- Closes the front of a palletizing robot's turning body, between two side covers. Datum: floor and turning axis.
- Side covers end at y = ±138 mm. Their front is upright, 532 ahead of the axis, down to 925 high, then slopes in to 400 ahead at 726 high.
- Spacers behind end 530.4 ahead: M6 at 1,050 high, y = ±112.
- Frame floor: underside 728 high, M6 at 368 ahead, y = ±112.
- Straps to the covers: M6 on the slope, 28 up from its foot, y = ±100.
- Behind it: a belt drive and a warm brake, reaching 523 ahead at 1,123 high; both need air.
- Above: the boom comes down to 1,205.
- People brush past it. 300 a year.

The panel follows the covers' front line, so one strip with three folds is enough: 1.9 mm S235, cut by laser and bent to 2.5 mm inside radius.

It is 274 wide, which leaves a 1 mm seam to each cover. The upright part ends at 1,200, 5 mm under the boom at its lowest. There a 22 mm lip is folded back, which stiffens the free edge and keeps a raw one away from hands. At the foot the sheet turns in for 48 mm under the frame's floor and is screwed up from below.

Ten slots in the upright and ten in the slope, each 132 by 8, let air through to the brake and belt. They stay inside y = ±66, clear of the fixing holes. Those holes are 7.5 for M6, so the panel can be shifted until both seams are even.

The slots are narrow because people pass. A finger would go through 20 mm, and the belt's lower pulley turns about 70 mm behind the slope, where ISO 13857 asks for 120 with slots of that width. With 8 mm it asks for only 20. At a pitch of 14, ten such slots leave as much open area as four of 20 mm would, about 100 cm² in each set.

The laser-cut edges of slots and sides are drawn square. Hands meet them too, so they are broken by 0.3 mm before painting.

CAD program (build123d, mm):

```python
"""Front panel. Origin on the floor at the turning axis; X runs to the rear, Y up and Z across (the brief's -y).
Only the frames of the seam's screws are first set out with Z up, and then turned."""

import math
from build123d import *

def sin(angle):
    return math.sin(math.radians(angle))


def cos(angle):
    return math.cos(math.radians(angle))


def polar(length, angle, start=(0, 0)):
    return start[0] + length * cos(angle), start[1] + length * sin(angle)


PLATE = 25.4
MOUNT_Z = 575
DRUM_HIGH = 105
RING_HIGH = 45
RING_PROUD = 5
RING_Z = MOUNT_Z + DRUM_HIGH
SEAT_Z, SEAT_DEEP = RING_Z + RING_HIGH + RING_PROUD, 1.75
DECK_Z = SEAT_Z - SEAT_DEEP
WALL_X = -360
COVER_DRAFT = 8.5
PANEL_THICK = 1.9
PANEL_R = 2.5
PANEL_HOLE = 7.5
FRONT_SPACER = 145
COVER_BOTTOM = DECK_Z - PANEL_THICK
BAND_LOW = 925
COVER_FRONT = WALL_X - PLATE - FRONT_SPACER - PANEL_THICK
COVER_SHOULDER = 290
COVER_SEAM = 138
SEAM_GAP = 1
SKIRT_FRONT = -400
FRONT_PANEL_TOP = 1200
PANEL_LIP = 22
LOUVRES, LOUVRE_LONG, LOUVRE_HIGH, LOUVRE_PITCH, LOUVRE_START = 10, 132, 8, 14, 25  # no higher than 8, so that fingers can't reach the belt through them
FRONT_SCREWS = [(y, 1050) for y in (-112, 112)]
CHIN_SCREWS, CHIN_END = [(-368, y) for y in (-112, 112)], -352
SEAM_UP, SEAM_SCREWS = 28, (-38, 16)  # two screws join each cover to the front panel, up the skirt and across the seam
X, Y, Z = Vector(1, 0, 0), Vector(0, 1, 0), Vector(0, 0, 1)
STANDING = (Align.CENTER, Align.CENTER, Align.MIN)


def holes(points, way, d, depth):
    """Plain or tapped holes, from the points into the work."""
    with Locations(*[Plane(p, z_dir=way) for p in points]):
        Cylinder(d / 2, depth, align=STANDING, mode=Mode.SUBTRACT)


def outline(*points):
    """A polygon; a third number rounds that corner."""
    with BuildSketch() as sketch:
        flat = [p[:2] for p in points]
        area = sum(a[0] * b[1] - a[1] * b[0] for a, b in zip(flat, flat[1:] + flat[:1]))
        Polygon(*(flat if area > 0 else flat[::-1]), align=None)
        for p in points:
            if len(p) > 2:
                fillet(sketch.vertices().sort_by_distance((*p[:2], 0))[0], p[2])
    return sketch.sketch


def bent(points, thickness, radius):
    """The section of a sheet whose outside follows the points, turning left."""
    ways = [(Vector(b) - Vector(a)).normalized() for a, b in zip(points, points[1:])]
    inward = [Z.cross(w) for w in ways]
    mitres = [inward[0], *[(a + b) / (1 + a.dot(b)) for a, b in zip(inward, inward[1:])], inward[-1]]
    inner = [tuple(Vector(p) + m * thickness)[:2] for p, m in zip(points, mitres)]
    return outline(points[0], *[(*p, radius + thickness) for p in points[1:-1]], points[-1], inner[-1], *[(*p, radius) for p in inner[-2:0:-1]], inner[0])


SKIRT_UP = Vector(COVER_FRONT - SKIRT_FRONT, 0, BAND_LOW - COVER_BOTTOM).normalized()
SKIRT_IN = Y.cross(SKIRT_UP)
SEAM_LEAN = math.degrees(math.atan(SKIRT_IN.X * COVER_DRAFT / (COVER_SHOULDER - COVER_SEAM)))
SEAM_HOLES = [(Vector(SEAM_SCREWS[0], 0), Y), (Vector(polar(SEAM_SCREWS[1], SEAM_LEAN)), Vector(polar(1, SEAM_LEAN + 90)))]  # mouth and way, in panel and cover


def seam_frame(side):
    """On the outside of the skirt at its near (-1) or far (1) front seam: X toward the cover, Y inward."""
    return Location(Plane(Vector(SKIRT_FRONT, side * COVER_SEAM, COVER_BOTTOM) + SKIRT_UP * SEAM_UP, x_dir=Y * side, z_dir=Y.cross(SKIRT_IN) * side))


def seam_hole(place, hole, deep):
    mouth = Plane(place * Location(Plane(hole[0], z_dir=hole[1])))
    holes([mouth.origin - mouth.z_dir], mouth.z_dir, PANEL_HOLE, deep + 2)


PANEL_HALF = COVER_SEAM - SEAM_GAP
FRONT_PANEL = [(COVER_FRONT + PANEL_LIP, FRONT_PANEL_TOP), (COVER_FRONT, FRONT_PANEL_TOP), (COVER_FRONT, BAND_LOW), (SKIRT_FRONT, COVER_BOTTOM), (CHIN_END, COVER_BOTTOM)]

crease = Vector(FRONT_PANEL[2])
with BuildPart() as piece:
    extrude(bent(FRONT_PANEL, PANEL_THICK, PANEL_R), PANEL_HALF, both=True)
    for end in (FRONT_PANEL[1], FRONT_PANEL[3]):
        with BuildSketch(Plane(crease, x_dir=Vector(end) - crease, z_dir=Z.cross(Vector(end) - crease))):
            with Locations([(LOUVRE_START + k * LOUVRE_PITCH, 0) for k in range(LOUVRES)]):
                SlotOverall(LOUVRE_LONG, LOUVRE_HIGH, rotation=90)
        extrude(amount=2 * PANEL_THICK, both=True, mode=Mode.SUBTRACT)
    holes([(COVER_FRONT, z, y) for y, z in FRONT_SCREWS], X, PANEL_HOLE, PANEL_THICK)
    holes([(x, COVER_BOTTOM, y) for x, y in CHIN_SCREWS], Y, PANEL_HOLE, PANEL_THICK)
    for side in (-1, 1):
        seam_hole(Location(Plane.XZ).inverse() * seam_frame(side), SEAM_HOLES[0], PANEL_THICK)

result = piece.part
```
